- Closes the outer side of a worm gear case and holds the output shaft's outer bearing. Positions are x along the shaft, from the machine's middle.
- Gear case: outer face at x = 56, 86 mm across, with a 67 mm bore. Three M4 threads, 9 mm deep, on a 75 mm circle at 90, 205 and 335 degrees.
- Inside: the wheel's rim ends at x = 46. Its 36 mm hub ends at x = 58.
- Bearing: sealed 6004, 42 mm outside, from x = 66 to 78. It is fitted from the case's side.
- Shaft: 20 mm, turning, with a 20 x 2 O-ring as wiper. The arm's hub starts at x = 84.
- Housing: a hole of 63.2 mm round the nose.
- Bearing load: about 0.8 kN radial, 0.2 kN axial.
- Visible, and wiped daily. Make 400 a year.

The bearing has to line up with the gear case, so spigot and seat open toward the same end and can be turned in one setting. I use 6061-T6, drilled after turning and anodised, since the front shows.

A spigot 66.97 mm across enters the case by 4 mm. The 5 mm flange behind it takes three M4 screws. The 42.01 mm seat runs through from the spigot to x = 78, so the bearing slides in from inside and the wheel's hub has room. At its end the bore steps to 34 mm, which holds the outer ring only.

The nose is 62 mm across and ends at x = 83, 1 mm short of the hub. In its front a recess, 23.5 mm wide and 2.2 deep, holds the O-ring. Behind this the 20.6 mm hole clears the shaft.

CAD program (CadQuery, mm):

```python
"""Bearing nose, turned about z; z is the brief's x, with 0 at the machine's middle."""

from math import cos, radians, sin
import cadquery as cq

CLEAR = {2: 2.4, 3: 3.4, 4: 4.5, 5: 5.5, 6: 6.6, 8: 8.4}
LEAD_IN = 0.5
GEAR_X = 36
CASE_W = 40
CASE_R = 43
CHAMBER_D = 67
SPIGOT_L = 4
CASE_PCD = 75
CASE_SCREW_ANGLES = (90, 205, 335)
MAIN_BEARING = (20, 42, 12, 27)
OUTER_BEARING_X = 66
SEAT_PLAY = 0.01
CASE_TO = GEAR_X + CASE_W / 2
NOSE_FLANGE_T = 5
NOSE_D, NOSE_END = 62, 83


def polar(r, angle):
    return r * cos(radians(angle)), r * sin(radians(angle))


CASE_SCREWS = [polar(CASE_PCD / 2, a) for a in CASE_SCREW_ANGLES]
SPIGOT_D, OUTER_SEAT = CHAMBER_D - 0.03, OUTER_BEARING_X + MAIN_BEARING[2]
SPIGOT_R, NOSE_R = SPIGOT_D / 2, NOSE_D / 2
SEAT_R = (MAIN_BEARING[1] + SEAT_PLAY) / 2
START = CASE_TO - SPIGOT_L
FLANGE_TO = CASE_TO + NOSE_FLANGE_T

# Turned outlines as (radius, z)
NOSE_OUTSIDE = [
    (SPIGOT_R - LEAD_IN, START),
    (SPIGOT_R, START + LEAD_IN),
    (SPIGOT_R, CASE_TO),
    (CASE_R - LEAD_IN, CASE_TO),
    (CASE_R, CASE_TO + LEAD_IN),
    (CASE_R, FLANGE_TO - LEAD_IN),
    (CASE_R - LEAD_IN, FLANGE_TO),
    (NOSE_R, FLANGE_TO),
    (NOSE_R, NOSE_END - LEAD_IN),
    (NOSE_R - LEAD_IN, NOSE_END),
]
NOSE_INSIDE = [
    (SEAT_R + LEAD_IN, START),
    (SEAT_R, START + LEAD_IN),
    (SEAT_R, OUTER_SEAT),
    (34 / 2, OUTER_SEAT),
    (34 / 2, OUTER_SEAT + 0.7),
    (20.6 / 2, OUTER_SEAT + 0.7),
    (20.6 / 2, NOSE_END - 2.2),
    (23.5 / 2, NOSE_END - 2.2),
    (23.5 / 2, NOSE_END - 0.3),
    (23.5 / 2 + 0.3, NOSE_END),
]

piece = (
    cq.Workplane("XZ")
    .polyline(NOSE_OUTSIDE + NOSE_INSIDE[::-1])
    .close()
    .revolve(360, (0, 0, 0), (0, 1, 0))
)

screw_holes = (
    cq.Workplane("XY", origin=(0, 0, CASE_TO))
    .pushPoints(CASE_SCREWS)
    .circle(CLEAR[4] / 2)
    .extrude(NOSE_FLANGE_T + 1)
)

result = piece.cut(screw_holes)
```
